Each arm of a spraying drone ends in a carbon tube that carries a motor, with its controller box underneath. Design the piece that holds this pod on the tube. Datum: the tube's axis (x, outward) where the motor's upright axis crosses it.

- Tube: 35 mm outside, 2 mm wall, ending at x = 24. It has a 3.1 mm locating hole at x = -8, on the -y side.
- The box rests at z = 19.5. Four M4 cap screws at (±20, ±18) pass up through it into the motor.
- Supply leads leave the tube's end and rise into the box through a 10 × 18 mm opening centred on x = 30.5.
- A tip light butts on the outer end at x = 40. Its lugs enter a 35 mm bore and take 2.2 mm screws at x = 36, from both sides.
- Loads: 170 N upward, and 6 N m rolling the pod about the tube.
- The pod must come off for a motor change.
- Spray and hosing; 12,000 a year.

Nearly everything here is one constant section, so I extrude it in 6063-T6, saw it to 80 mm and mill it. Left bare, it would corrode against the carbon wherever spray creeps in, and could seize on the tube, so it is anodised after milling, 15 µm thick and sealed. That film takes about 0.03 mm off a thread's pitch diameter, so the M3 and M4 holes are tapped to 6G. The section is a ring with a 3 mm wall, a flat pad 44 mm wide on top, and a pair of ears below. A 2 mm slit between the ears lets the ring close.

Three M4 screws pinch the ears. At only 1 kN each, grip on the tube is about 2π × 0.15 × 17.5 mm × 3 kN = 49 N m, against the 6 N m of roll. A tapped M3 hole at x = -8 takes a set screw that locates the tube. It goes through the -y wall alone: a hole in the +y wall, or a pair at x = 8, would meet no hole in the tube and take no screw.

The motor screws' heads bear under the 4 mm pad. Bores of 7.5 mm from below give heads and driver their way, and show as slots in the ring's sides. The tube blocks them once it is in, so these screws go in first. The lead window starts at x = 25.5, just past the tube's end.

CAD program (build123d, mm):

```python
"""Pod clamp, anodised after milling."""

from math import radians, tan
from build123d import *

TUBE_D = 35
CLAMP_D, CLAMP_HALF, CLAMP_SEAT, CLAMP_TOP, CLAMP_FLANGE = 41, 40, 15.5, 19.5, 22
EAR_X, EAR_HALF, EAR_Z, EAR_FOOT, SLIT, DRIVER_WAY = (-31, 24), 6, -32, 21, 2, 7.5
PINCH_X, PINCH_Z, LOCATING_X, LENS_SCREW_X = (-26, -3.5, 19), -26, -8, 36
EAR_BLEND, EAR_NOTCH_W, EAR_NOTCH = 3.5, 12, 1.5
EAR_NOTCH_X = [(a + b) / 2 for a, b in zip(PINCH_X, PINCH_X[1:])]
MOTOR_SCREWS = [(x, y) for x in (-20, 20) for y in (-18, 18)]
WINDOW_X, WINDOW_L, WINDOW_W = 30.5, 10, 18
Y = Vector(0, 1, 0)
Z = Vector(0, 0, 1)
ADD = Mode.ADD
CUT = Mode.SUBTRACT


def lean(height, degrees):
    return height * tan(radians(degrees))


def level(z):
    return Plane.XY.offset(z)


def polygon(points, plane=Plane.XY, corner=0):
    area = sum(a[0] * b[1] - a[1] * b[0] for a, b in zip(points, points[1:] + points[:1]))
    with BuildSketch(plane) as sketch:
        Polygon(*(points if area > 0 else points[::-1]), align=None)
        if corner:
            fillet(sketch.vertices(), corner)
    return sketch.sketch


def oblong(x0, x1, y0, y1, plane=Plane.XY, corner=0, less=0):
    """A rectangle with round corners, drawn in by `less` all round."""
    return polygon([(x0 + less, y0 + less), (x1 - less, y0 + less), (x1 - less, y1 - less), (x0 + less, y1 - less)], plane, corner and corner - less)


def block(x0, x1, y0, y1, z0, z1, corner=0, mode=ADD):
    extrude(oblong(x0, x1, y0, y1, level(z0), corner), z1 - z0, mode=mode)


def boss(at, way, d, length, draft=0, mode=ADD):
    """A round that starts d across and narrows along its way."""
    plane = Plane(origin=at, z_dir=way)
    add(Solid.make_cone(d / 2, d / 2 - lean(length, draft), length, plane) if draft else Solid.make_cylinder(d / 2, length, plane), mode=mode)


def bore(at, way, d, length, draft=0):
    boss(at, way, d, length, draft, CUT)


def clamp_section(plane=Plane.YZ):
    with BuildSketch(plane) as section:
        Circle(CLAMP_D / 2)
        with Locations((0, CLAMP_TOP)):
            Rectangle(CLAMP_D, 4, align=(Align.CENTER, Align.MIN), mode=CUT)
            RectangleRounded(2 * CLAMP_FLANGE, CLAMP_TOP - CLAMP_SEAT, 0.8, align=(Align.CENTER, Align.MAX))
        with Locations((0, EAR_Z)):
            RectangleRounded(2 * EAR_HALF, -EAR_Z, 1, align=(Align.CENTER, Align.MIN))
        fillet(section.vertices().filter_by_position(Axis.Y, -CLAMP_D / 2, -TUBE_D / 2), EAR_BLEND)
        Circle(TUBE_D / 2, mode=CUT)
    return section.sketch


with BuildPart() as clamp:
    extrude(clamp_section(), CLAMP_HALF, both=True)
    block(-CLAMP_HALF, EAR_X[0], -10, 10, EAR_Z, -EAR_FOOT, mode=CUT)
    block(EAR_X[1], CLAMP_HALF, -10, 10, EAR_Z, -EAR_FOOT, mode=CUT)
    for x in EAR_NOTCH_X:
        block(x - EAR_NOTCH_W / 2, x + EAR_NOTCH_W / 2, -10, 10, EAR_Z, EAR_Z + EAR_NOTCH, mode=CUT)
    block(-CLAMP_HALF, CLAMP_HALF, -SLIT / 2, SLIT / 2, EAR_Z, 0, mode=CUT)
    block(WINDOW_X - WINDOW_L / 2, WINDOW_X + WINDOW_L / 2, -WINDOW_W / 2, WINDOW_W / 2, 10, CLAMP_TOP, 3.5, CUT)
    with Locations(*MOTOR_SCREWS):  # the driver's way to each motor screw shows as a slot
        bore((0, 0, CLAMP_SEAT), -Z, DRIVER_WAY, 40)
        bore((0, 0, CLAMP_SEAT), Z, 4.5, 5)
    for x in PINCH_X:
        bore((x, 0, PINCH_Z), -Y, 4.5, EAR_HALF)
        bore((x, 0, PINCH_Z), Y, 4, EAR_HALF)
    bore((LOCATING_X, 0, 0), -Y, 3, CLAMP_D)  # one wall only, as the tube has one hole
    bore((LENS_SCREW_X, -CLAMP_D, 0), Y, 2.4, 2 * CLAMP_D)

result = clamp.part
```
